Corners and skirting boards are out of reach for a round robot vacuum's main roller, so a flat rotating brush at the front edge sweeps dirt inwards. Its vertical shaft ends in a 4 mm square from 11 to 17 mm above the floor, tapped from below for a 2.2 mm screw. It turns at 160 rpm with 0.03 N m, and 0.1 N m when caught. The chassis is 10 mm above the floor there, with a round well of 26 mm diameter over the hub. Three nylon bristle tufts, 2.8 × 1.6 mm at the foot, have to sweep a radius of 75 mm and press lightly on hard floors. The brush hits chair legs all day, and the owner replaces it with a screwdriver. Quantity: 60,000 a year.

Chair legs decide the material: the arms must bend and come back, so the brush is TPU, moulded over the three tufts. That holds 9 mm of each tuft without glue.

The arms reach 45 mm and leave the last 30 mm to the bristles. They start level, 7.7 mm above the floor, and then droop by 14°. The arm's end clears the floor by about 1.4 mm, while the free bristles would reach about 5 mm below it, so they lie bent on the floor and press lightly.

Each arm is 5.6 mm wide and 3.6 mm high. If one is caught at its end at 0.1 N m, its root sees 2.2 N × 36 mm, about 5 MPa.

The hub has a 4.2 mm square socket, 6 mm deep, over a 2 mm floor for the screw. A cup of 20 mm diameter round it rises 2 mm into the well and makes the way to the shaft harder for hair.

The part in CadQuery (millimetres):

```python
"""Side brush."""

import math
import cadquery as cq


def polar(radius, degrees, about=(0, 0)):
    return about[0] + radius * math.cos(math.radians(degrees)), about[1] + radius * math.sin(math.radians(degrees))


DRAFT = 0.6
ST22 = {"pilot": 1.7, "clear": 2.4, "boss": 4.6, "depth": 6}  # thread-forming screw ST2.2
BRUSH_ARM = 45
BRUSH_ARMS = 3
BRUSH_KNEE, BRUSH_BEND_R, BRUSH_DROOP, TUFT_THICK = (22, 7.7), 40, 14, 1.6  # the arms curve down, so that the free bristles reach 5 below the floor
BRUSH_SQUARE = 4

BEND_CENTRE = (BRUSH_KNEE[0], BRUSH_KNEE[1] - BRUSH_BEND_R)
BRUSH_ELBOW = polar(BRUSH_BEND_R, 90 - BRUSH_DROOP, BEND_CENTRE)


def on_droop(r):
    """The radius and height of a point on the straight, sloping end of a brush arm."""
    return r, BRUSH_ELBOW[1] - (r - BRUSH_ELBOW[0]) * math.tan(math.radians(BRUSH_DROOP))


def arm_line(start, end):
    """The middle of a brush arm between two radii."""
    return (
        cq.Workplane("XZ")
        .moveTo(start, BRUSH_KNEE[1])
        .lineTo(*BRUSH_KNEE)
        .threePointArc(polar(BRUSH_BEND_R, 90 - BRUSH_DROOP / 2, BEND_CENTRE), BRUSH_ELBOW)
        .lineTo(*on_droop(end))
        .wire()
    )


def make_tuft_socket():
    """The room for the root of a bristle tuft in the end of an arm."""
    half = TUFT_THICK / 2
    root, start = on_droop(BRUSH_ARM - 9), on_droop(BRUSH_ARM + 2)
    return (
        cq.Workplane("XZ")
        .moveTo(root[0], root[1] + half)
        .threePointArc(polar(half, 90 - BRUSH_DROOP / 2, root), polar(half, 90 - BRUSH_DROOP, root))
        .lineTo(*polar(half, 90 - BRUSH_DROOP, start))
        .lineTo(*polar(half, -90 - BRUSH_DROOP, start))
        .lineTo(root[0], root[1] - half / math.cos(math.radians(BRUSH_DROOP)))
        .close()
        .extrude(1.4, both=True)
    )


arm_section = (
    cq.Sketch()
    .polygon([(2.8, 0), (2.4, 1.8), (-2.4, 1.8), (-2.8, 0), (-2.4, -1.8), (2.4, -1.8), (2.8, 0)])
    .vertices()
    .fillet(0.5)
)
arm = (
    cq.Workplane("YZ", origin=(8.6, 0, BRUSH_KNEE[1]))
    .placeSketch(arm_section)
    .sweep(arm_line(8.6, BRUSH_ARM))
    .cut(make_tuft_socket())
)

# hub
brush = (
    cq.Workplane("XZ")
    .polyline([(0, 9), (3.2, 9), (3.3, 5.2), (9, 5.2), (10, 7.6), (9.8, 12), (8, 12), (7.8, 7.6), (4.6, 7.6), (4.4, 17), (0, 17)])
    .close()
    .revolve(360, (0, 0, 0), (0, 1, 0))
)
for k in range(BRUSH_ARMS):
    brush = brush.union(arm.rotate((0, 0, 0), (0, 0, 1), 360 / BRUSH_ARMS * k))

brush = brush.cut(
    cq.Workplane("XY", origin=(0, 0, 17))
    .rect(BRUSH_SQUARE + 0.2, BRUSH_SQUARE + 0.2)
    .extrude(-6, taper=DRAFT)
)
brush = brush.cut(cq.Workplane("XY", origin=(0, 0, 9)).circle(ST22["clear"] / 2).extrude(2))

result = brush
```
